- Inboard half of a toy car's wheel rim. Datum: wheel centre, z outboard, angles from one arm of the spider.
- Foam tyre, 20 mm wide: bore radius 45.65 mm at its narrowest; its side has a recess 0.9 mm deep out to radius 51.8 mm.
- Outer rim half meets it at z = 2.5. That half has nine spigots, 3 mm across and 0.7 mm high, with 1.1 mm pilots, on radius 42.9 mm at -21, 21 and 60 degrees, repeated every 120 degrees.
- A three-armed spider clips round 2.5 mm round bars, one per arm, square to it at radius 40 mm and z = 1. Each needs 19 mm of clear bar. The arms swing about 88 degrees on them when the stance is changed with about 9 N.
- The car's body passes inside radius 38 mm.
- Landing: 100 N on the wheel.
- Two per car, 200,000 a year.

The spider needs three round bars inside the rim. Loose pins would mean 600,000 more pieces a year, so I mould the bars in one with an ABS rim. The mould parts through their axes, which makes them round without slides. Outside the 19 mm that the fingers use, the bars thicken to 2.9 mm and webs tie them to the barrel.

The barrel is 1 mm thick and ends in a 0.9 mm flange that lies in the tyre's recess. Eighteen windows of 3.2 × 6.6 mm lighten the flange.

Nine bosses meet the outer half's spigots. They are open from the inboard side, so the 1.4 × 5 screws are hidden from outside. The heads sit at z = 0.2, which leaves about 3.4 mm of thread in the other half.

The part in CadQuery (millimetres):

```python
"""Inner rim."""

import math
import cadquery as cq

PIN_DRAFT = 0.6
WALL = 0.95
TYRE_W = 20
FLANGE_R, FLANGE_T = 51.7, 0.9
BARREL_R, BARREL_T, BARREL_FLARE, RIM_SEAM = 45.6, 1, 0.2, 2.5  # the tyre's seat; wall of the inner half
WINDOWS, WINDOW_R, WINDOW_SIZE = 18, 48.3, (3.2, 6.6)
SPOKES = 3
RIM_BOSS_R, RIM_BOSS_D, RIM_BOSS_ANGLES, RIM_BOSS_END = 42.9, 5.4, (-21, 21, 60), 6.8
RIM_HOLE = 1.6
RIM_WELL = 3.2
RIM_SCREW_Z = 0.2
RIM_SPIGOT_D, RIM_SPIGOT_H, RIM_RIB_R = 3, 0.7, 43.7
HINGE_R, HINGE_Z, HINGE_D, HINGE_W = 40, 1, 2.5, 19


def slope(height, draft):
    return abs(height) * math.tan(math.radians(draft))


def boss(d, z0, z1, draft=PIN_DRAFT):
    """A round post or hole at the boss radius, d across at z0, that narrows toward z1."""
    start, way, height = cq.Vector(RIM_BOSS_R, 0, z0), cq.Vector(0, 0, z1 - z0), abs(z1 - z0)
    if draft:
        solid = cq.Solid.makeCone(d / 2, d / 2 - slope(height, draft), height, start, way)
    else:
        solid = cq.Solid.makeCylinder(d / 2, height, start, way)
    return cq.Workplane(obj=solid)


def turned(body, angle):
    return body.rotate((0, 0, 0), (0, 0, 1), angle)


RIM_BOSSES = [360 * k / SPOKES + angle for k in range(SPOKES) for angle in RIM_BOSS_ANGLES]

# Barrel and windowed flange, from the seam to one side
edge, step = -TYRE_W / 2, -(TYRE_W / 2 - FLANGE_T)
bore = BARREL_R - BARREL_T
rim = (
    cq.Workplane("XZ")
    .polyline([
        (bore, HINGE_Z),
        (bore + 0.03, RIM_SEAM),
        (BARREL_R + 0.03, RIM_SEAM),
        (BARREL_R + BARREL_FLARE, step),
        (FLANGE_R, step),
        (FLANGE_R, edge + 0.3),
        (FLANGE_R - 0.3, edge),
        (bore + BARREL_FLARE + 0.3, edge),
        (bore + BARREL_FLARE, edge + 0.3),
    ])
    .close()
    .revolve(360, (0, 0, 0), (0, 1, 0))
)
windows = (
    cq.Workplane("XY", origin=(0, 0, edge))
    .polarArray(WINDOW_R, 180 / WINDOWS, 360, WINDOWS)
    .rect(*WINDOW_SIZE)
    .extrude(FLANGE_T)
)
rim = rim.cut(windows)

# Ribs between the hinges
half = RIM_BOSS_R * math.sin(math.radians(RIM_BOSS_ANGLES[1]))
ribs = (
    cq.Workplane("XY", origin=(0, 0, HINGE_Z - WALL / 2))
    .circle(BARREL_R - 0.4)
    .circle(RIM_RIB_R)
    .extrude(WALL)
    .polarArray(HINGE_R, 0, 360, SPOKES)
    .rect(20, 2 * half)
    .cutThruAll()
)
rim = rim.union(ribs)

# Hinge rods, thicker at both ends
rod = cq.Workplane("ZX", origin=(HINGE_R, -half, HINGE_Z)).circle(HINGE_D / 2).extrude(2 * half)
shoulder = HINGE_W / 2 + 0.3
rod_end = (
    cq.Workplane("ZX", origin=(HINGE_R, shoulder, HINGE_Z))
    .circle((HINGE_D + 0.4) / 2)
    .extrude(half - shoulder)
)
web = (
    cq.Workplane("XY", origin=(HINGE_R, 0, HINGE_Z - 0.6))
    .polyline([(0, HINGE_W / 2 + 0.4), (3.9, HINGE_W / 2 + 0.4), (2.3, half), (0, half)])
    .close()
    .extrude(1.2)
)  # webs to the barrel
rod_end = rod_end.union(web)
hinge = rod.union(rod_end).union(rod_end.mirror("XZ"))
for k in range(SPOKES):
    rim = rim.union(turned(hinge, 360 * k / SPOKES))

# Screw bosses
post = boss(RIM_BOSS_D, HINGE_Z, -RIM_BOSS_END).union(boss(RIM_BOSS_D, HINGE_Z, RIM_SEAM))
hole = (
    boss(RIM_WELL + 0.15, -RIM_BOSS_END, RIM_SCREW_Z)
    .union(boss(RIM_HOLE, RIM_SCREW_Z, RIM_SEAM, 0))
    .union(boss(RIM_SPIGOT_D + 0.15, RIM_SEAM, RIM_SEAM - RIM_SPIGOT_H - 0.1, 0))
)
for angle in RIM_BOSSES:
    rim = rim.union(turned(post, angle))
for angle in RIM_BOSSES:
    rim = rim.cut(turned(hole, angle))

result = rim
```
